One of two side plates of a robot's upper arm, 300 a year, takes 43 N m from a shoulder hub and carries an elbow bearing (15 × 24 × 5 mm) 254 mm away, standing 0.5 mm proud of the plate's inner face. Seen from outside, with x from shoulder to elbow, the hub and its nut ring enter a 19 mm bore from both faces with six M4 screws on a 26 mm circle and 3 mm dowels at 30° and 210°; spacers take M4 screws at x 57.5, y ±12.7 and x 191.5, y ±9.5. Stop pins with 16 mm spigots, 5.2 mm deep, enter the inner face at (236.3, −17.7) and (175.1, 21.8) and push with up to 800 N. A fixed 16 mm sleeve at 49 mm radius moves from 72° to 182° and must stop the plate 1° beyond. Screwed covers close both edges; a fixed cheek stands 8.4 mm from the inner face. Under the back cover, on the −y edge, the tail of an elbow guard runs on a 2 mm plastic floor, which enters the inner face by 1.4 mm along a line from (148.1, −38.0) to (240.0, −33.4). A cable guide is held to the same face by two M3 screws at (±15.8, −22.5).

The distance between shoulder and elbow and the seats' fits decide the process: the plate is milled from 6061-T6, with hub bore and bearing seat cut in one set-up.

Rolled 6.35 mm plate leaves 2 mm to the cheek and still holds the 5.2 mm pin spigots blind. The outline tapers from a 50.8 mm radius at the shoulder to 38.1 mm at the elbow.

The sleeve's path would break through the rim, so I open it outward as a notch, down to 40.7 mm radius. Its two ends are the stops.

The elbow seat is 4.5 mm deep and 0.012 mm under the bearing's size, so it holds the outer ring. The M4 spacer screws are countersunk flush. Between the spacers a 90 × 60 mm pocket, 3.5 mm deep, saves about 50 g and leaves a 2.85 mm web. M2.5 threads in the edges hold the covers.

CAD program (OpenSCAD, mm):

```openscad
// Upper near plate.

$fn = 96;
eps = 0.01;

LINK = 254;
SHOULDER_RANGE = [0, 110];
ELBOW_RANGE = [-130, 0];
THREAD = 0.45;  // pitch of M2.5
CLEAR = 4.5;  // for M4
SUNK_HEAD = 2.24;  // times the thread's diameter
LEAD = 0.4;
PRESS = 0.012;  // interference of the bearing ring
CUP_PCD = 26;
CLOCK_D = 3;
CLOCK_ANGLE = 30;
SIDE_T = 6.35;
POCKET = 3.5;
UPPER_R = [50.8, 38.1];
UPPER_IN = 39.6;
FORE_R = [35, 28.5];
UPPER_SPACERS = [[57.5, 12.7], [191.5, 9.5]];
SHOULDER_GUIDE_R = 27.5;
SHOULDER_GUIDE_ANGLES = [55, 125];
UPPER_POCKET = [72, 162, 60];
BACK_SCREWS = [48, 141, 248];
FRONT_SCREWS = [100, 163, 222];
// the guard's tail runs between this floor and the back cover
SLIDE_X = [146, 238];
SLIDE_T = 2;
SLIDE_DROP = 4.4;
SLIDE_GROOVE = 1.5;
ELBOW_HOLE = 6;
OVERRUN = 1;
// radius and angle on each cheek; pin, outside and length of the sleeve
SHOULDER_STOP = [49, 288];
SHOULDER_PAD = [6, 16, 7];
ELBOW_STOP = [25, 135];
FOLD_REACH = 67;
ELBOW_PAD = [10, 24, 7];
ELBOW_STOP_SEAT = [16, 5.2];
LINK_BEARING = [15, 24, 5];
ARM_PILOT = 19;
ELBOW_BEARING_Z = 39.1;
ELBOW_END = ELBOW_BEARING_Z + LINK_BEARING[2];
THROUGH = SIDE_T + eps;

function polar(r, angle) = [r * cos(angle), r * sin(angle)];
function link_lean(radii) = asin((radii[0] - radii[1]) / LINK);

FOLD_POINT = [FOLD_REACH, FORE_R[0] + ELBOW_PAD[1] / 2];
FOLD_STOP = polar(norm(FOLD_POINT),
    ELBOW_RANGE[0] - OVERRUN + link_lean(FORE_R) - atan2(FOLD_POINT[1], FOLD_POINT[0]));
ELBOW_PINS = [polar(ELBOW_STOP[0], ELBOW_STOP[1]), FOLD_STOP];  // from the elbow's axis

// The hole tools open at z = 0 and go down.
module plain(d, depth) {
    translate([0, 0, -depth]) cylinder(d = d, h = depth + eps);
}

// A blind thread, with its core hole three pitches deeper.
module tapped(d, depth) {
    core = d - THREAD;
    floor_z = -depth - 3 * THREAD;
    rotate_extrude()
        polygon([[0, eps], [d / 2, eps], [d / 2, -depth], [core / 2, -depth],
                 [core / 2, floor_z], [0, floor_z - 0.3 * core]]);
}

module countersunk(d, depth) {
    head = SUNK_HEAD * d;
    rotate_extrude()
        polygon([[0, eps], [head / 2, eps], [head / 2, 0], [CLEAR / 2, (CLEAR - head) / 2],
                 [CLEAR / 2, -depth], [0, -depth]]);
}

// A bore with its lead-in.
module seat(d, depth) {
    rotate_extrude()
        polygon([[0, eps], [d / 2 + LEAD, eps], [d / 2 + LEAD, 0], [d / 2, -LEAD],
                 [d / 2, -depth], [0, -depth]]);
}

module flip() {
    rotate([180, 0, 0]) children();
}

module link_outline(root, tip) {
    hull() {
        circle(r = root, $fn = 360);
        translate([LINK, 0]) circle(r = tip, $fn = 360);
    }
}

// On the back edge of a link: x along it, z outward.
module link_edge(radii) {
    rotate([0, 0, -link_lean(radii)])
        translate([0, radii[0], 0])
            rotate([-90, 0, 0]) children();
}

module edge_screws(places) {
    link_edge(UPPER_R)
        for (x = places) translate([x, 0, 0]) tapped(2.5, 6);
}

module side_pocket(x0, x1, width) {
    translate([x0, -width / 2])
        offset(r = 8) offset(delta = -8) square([x1 - x0, width]);
}

// Where the stop's sleeve runs in the plate that turns past it, to so many
// degrees past the range; the way is open out to the rim.
module stop_way(stop, pin_d, range, past, rim) {
    r = stop[0];
    d = pin_d + 0.6;
    spare = past - 0.3 / r * 180 / PI;
    sweep = range[1] - range[0] + 2 * spare;
    start = -(stop[1] - range[1] - spare) - sweep;
    n = 120;
    polygon(concat(
        [for (i = [0 : n]) polar(r - d / 2, start + sweep * i / n)],
        [for (i = [n : -1 : 0]) polar(rim, start + sweep * i / n)]));
    for (a = [start, start + sweep])
        rotate(a) hull()
            for (x = [r, rim]) translate([x, 0]) circle(d = d);
}

module slide_groove() {
    rotate(link_lean(UPPER_R)) hull()
        for (x = SLIDE_X)
            translate([x, -(UPPER_R[0] - SLIDE_DROP - SLIDE_T / 2)]) circle(d = SLIDE_T);
}

module upper_side() {
    difference() {
        linear_extrude(SIDE_T) difference() {
            link_outline(UPPER_R[0], UPPER_R[1]);
            stop_way(SHOULDER_STOP, SHOULDER_PAD[1], SHOULDER_RANGE, OVERRUN, 70);
        }
        translate([0, 0, -eps]) linear_extrude(SLIDE_GROOVE + eps) slide_groove();
        translate([0, 0, -eps]) linear_extrude(POCKET + eps)
            side_pocket(UPPER_POCKET[0], UPPER_POCKET[1], UPPER_POCKET[2]);

        for (p = UPPER_SPACERS, s = [-1, 1])
            translate([p[0], s * p[1], SIDE_T]) countersunk(4, THROUGH);

        translate([LINK, 0, 0]) flip() {
            seat(LINK_BEARING[1] - PRESS, ELBOW_END - UPPER_IN);
            plain(21, ELBOW_END - UPPER_IN + 0.5);
            plain(ELBOW_HOLE, THROUGH);
        }
        for (p = ELBOW_PINS)
            translate([LINK + p[0], -p[1], 0]) flip()
                seat(ELBOW_STOP_SEAT[0], ELBOW_STOP_SEAT[1]);
        for (angle = SHOULDER_GUIDE_ANGLES)
            translate(polar(SHOULDER_GUIDE_R, -angle)) flip() plain(3, THROUGH);

        translate([0, 0, SIDE_T / 2]) {
            flip() edge_screws(BACK_SCREWS);
            edge_screws(FRONT_SCREWS);
        }
    }
}

difference() {
    upper_side();
    flip() seat(ARM_PILOT, SIDE_T);
    translate([0, 0, SIDE_T]) {
        seat(ARM_PILOT, SIDE_T);
        for (k = [0 : 5])
            translate(polar(CUP_PCD / 2, 60 * k)) plain(CLEAR, THROUGH);
        for (angle = [CLOCK_ANGLE, CLOCK_ANGLE + 180])
            translate(polar(CUP_PCD / 2, angle)) plain(CLOCK_D + 0.1, THROUGH);
    }
}
```
